- Housing between a console's two masts. It carries the joystick on its front and encloses electronics, with a 230 V inlet and an M4 earth screw on its back panel.
- Datum: floor (z), console middle (x), screens' front (y, positive to the rear).
- Masts: inner faces at x ±187, with M6 threads at y 140 and z 290, 620 and 940.
- Below: the base cover's top at z 236. Above: screens from z 1,039, with a 25 mm cap still to fit between.
- Joystick: a dome 276 mm across, centred at z 800. Its face plate outside and its steel plate inside are joined through the front by M3 screws at (±95, 958), (±144, 825) and (0, 653.5).
- Two buttons at (±140, 958), with nuts 31 mm across corners that tighten on the face plate.
- A separate back panel takes three M4 screws a side at y 207 and z 280, 610 and 940, and the cap takes one 4.2 mm tapping screw a side at y 207 and z 977.
- Load: a hand leaning on the joystick, about 100 N.
- Needed: 20 a year.

The masts already stand on both sides, so the pedestal needs no frame. One sheet, bent twice into a U, fills the 374 mm between them, and six M6 screws from inside hold it. Its outside width is 373.4 mm: at the full 374 mm its paint alone, which adds about 0.2 mm, would jam it. The other 0.4 mm is for errors in bending, and the M6 screws draw the sides out to the masts. What goes inside must shrink too, so I ask the designers of the back panel and the cap for 0.6 mm off their widths: 369.4 mm for the panel and 369.2 mm for the cap's skirt. The rear stays open for the back panel, so the electronics can be reached without touching the joystick.

I use 1.9 mm steel, cut by laser, bent and powder coated. It needs no tools beyond the press brake's own and a stud welder. The housing encloses 230 V, and paint can insulate its screwed joints, so they can't serve as its earth. An M4 x 12 stud is therefore welded to the inside of the right side wall, at y 110 and z 345. The stud and the sheet round it are masked from the powder, and a 2.5 mm² earth lead joins it to the back panel's earth screw. The large hole, 278 mm, leaves only 48 mm of sheet on each side. That would be soft by itself, but the joystick's two plates clamp the sheet between them all round the hole and carry the hand's load past it.

The button holes are 36 mm, so the nuts pass through the sheet and tighten on the face plate itself. The housing runs from z 237, just clear of the cover, to z 985, which leaves the cap and a gap under the screens.

The model, in build123d:

```python
"""Pedestal. Its origin lies on the floor, under the middle of the console."""

import math
from build123d import *

FRONT = (0, -1, 0)
CUT, SIDES = Mode.SUBTRACT, (-1, 1)
CLEAR = {2: 2.4, 2.5: 2.9, 3: 3.4, 4: 4.5, 5: 5.5, 6: 6.6, 8: 9, 10: 11, 12: 13}
GAUGE_14 = 1.9


def polar(radius, angle):
    return radius * math.cos(math.radians(angle)), radius * math.sin(math.radians(angle))


def facing(point, way):
    """A place at that point whose z axis points that way."""
    return Plane(origin=point, z_dir=way).location


def path(corners):
    """The closed wire through corners (x, y) or (x, y, radius)."""
    ends = []
    for before, corner, after in zip([corners[-1], *corners], corners, [*corners[1:], corners[0]]):
        p = Vector(corner[:2])
        u, v = (Vector(before[:2]) - p).normalized(), (Vector(after[:2]) - p).normalized()
        radius, half = corner[2] if len(corner) > 2 else 0, math.radians(u.get_angle(v)) / 2
        ends.append((p + u * (radius / math.tan(half)), p + (u + v).normalized() * (radius / math.sin(half) - radius), p + v * (radius / math.tan(half))) if radius else (p, None, p))
    edges = []
    for (start, middle, end), (following, _, _) in zip(ends, [*ends[1:], ends[0]]):
        if middle is not None:
            edges.append(Edge.make_three_point_arc(start, middle, end))
        if (following - end).length > 1e-6:
            edges.append(Edge.make_line(end, following))
    return Wire(edges)


def shifted(corners, by, closed=True):
    """The outline moved to its left (inward, if it runs anticlockwise), with its radii."""
    out = []
    for k, corner in enumerate(corners):
        p, before, after = Vector(corner[:2]), Vector(corners[k - 1][:2]), Vector(corners[(k + 1) % len(corners)][:2])
        u, v = (p - before).normalized(), (after - p).normalized()
        if not closed:
            u, v = v if k == 0 else u, u if k == len(corners) - 1 else v
        q = p + Vector(-u.Y - v.Y, u.X + v.X) * (by / (1 + u.dot(v)))
        radius = corner[2] if len(corner) > 2 else 0
        out.append((q.X, q.Y, max(radius - math.copysign(1, u.cross(v).Z) * by, 0) if radius else 0))
    return out


def strip(points, thickness, radius):
    """Draws the section of bent sheet about its middle line."""
    middle = [points[0], *((*p, radius + thickness / 2) for p in points[1:-1]), points[-1]]
    face = Face(path(shifted(middle, thickness / 2, False) + shifted(middle, -thickness / 2, False)[::-1]))
    add(face if face.normal_at().Z > 0 else -face)


def sink(spots, way, profile):
    """Cuts a hole of that profile (radius, depth) at each spot of a face that looks that way."""
    tool = Solid.revolve(Face(Wire.make_polygon([(0, 0, -profile[0][1]), *((r, 0, -depth) for r, depth in profile)])), 360, Axis.Z)
    with Locations(*(facing(spot, way) for spot in spots)):
        add(tool, mode=CUT)


def drill(spots, way, d, depth, lead=0, over=0):
    sink(spots, way, [*([(d / 2 + lead, 0), (d / 2, lead)] if lead else [(d / 2, -over)]), (d / 2, depth), (0, depth)])


MAST_AT = (220, 140)
PEDESTAL_HALF = 186.7  # 0.3 clear of each mast, for paint and bending
PEDESTAL_FRONT = 72
PEDESTAL_BACK = 222
PEDESTAL_BOTTOM = 237
PEDESTAL_TOP = 985
PEDESTAL_SCREWS_Z, BACK_SCREWS_Z, BACK_SCREW_Y = (290, 620, 940), (280, 610, 940), 207
JOYSTICK_Z = 800
FACE_SCREWS = [(-95, 158), (95, 158), *(polar(146.5, a) for a in (10, -90, 170))]
STOP_BUTTON = (140, 158)
EARTH_STUD = (110, 345)  # y and z
DOME_RADIUS = 138

half, t = PEDESTAL_HALF - GAUGE_14 / 2, GAUGE_14
with BuildPart() as pedestal:
    with BuildSketch(Plane.XY.offset(PEDESTAL_BOTTOM)):
        strip([(-half, PEDESTAL_BACK), (-half, PEDESTAL_FRONT + t / 2), (half, PEDESTAL_FRONT + t / 2), (half, PEDESTAL_BACK)], t, 3)
    extrude(amount=PEDESTAL_TOP - PEDESTAL_BOTTOM)
    drill([(0, PEDESTAL_FRONT, JOYSTICK_Z)], FRONT, 2 * DOME_RADIUS + 2, t)
    drill([(x, PEDESTAL_FRONT, JOYSTICK_Z + z) for x, z in FACE_SCREWS], FRONT, CLEAR[3], t)
    drill([(s * STOP_BUTTON[0], PEDESTAL_FRONT, JOYSTICK_Z + STOP_BUTTON[1]) for s in SIDES], FRONT, 36, t)
    for side in SIDES:
        way = (side, 0, 0)
        drill([(side * PEDESTAL_HALF, MAST_AT[1], z) for z in PEDESTAL_SCREWS_Z], way, CLEAR[6], t)
        drill([(side * PEDESTAL_HALF, BACK_SCREW_Y, z) for z in BACK_SCREWS_Z], way, CLEAR[4], t)
        drill([(side * PEDESTAL_HALF, BACK_SCREW_Y, PEDESTAL_TOP - 8)], way, CLEAR[4], t)
    with Locations(facing((PEDESTAL_HALF - t, *EARTH_STUD), (-1, 0, 0))):  # M4 x 12 weld stud, kept free of paint
        Cylinder(2, 12, align=(Align.CENTER, Align.CENTER, Align.MIN))

result = pedestal.part
```
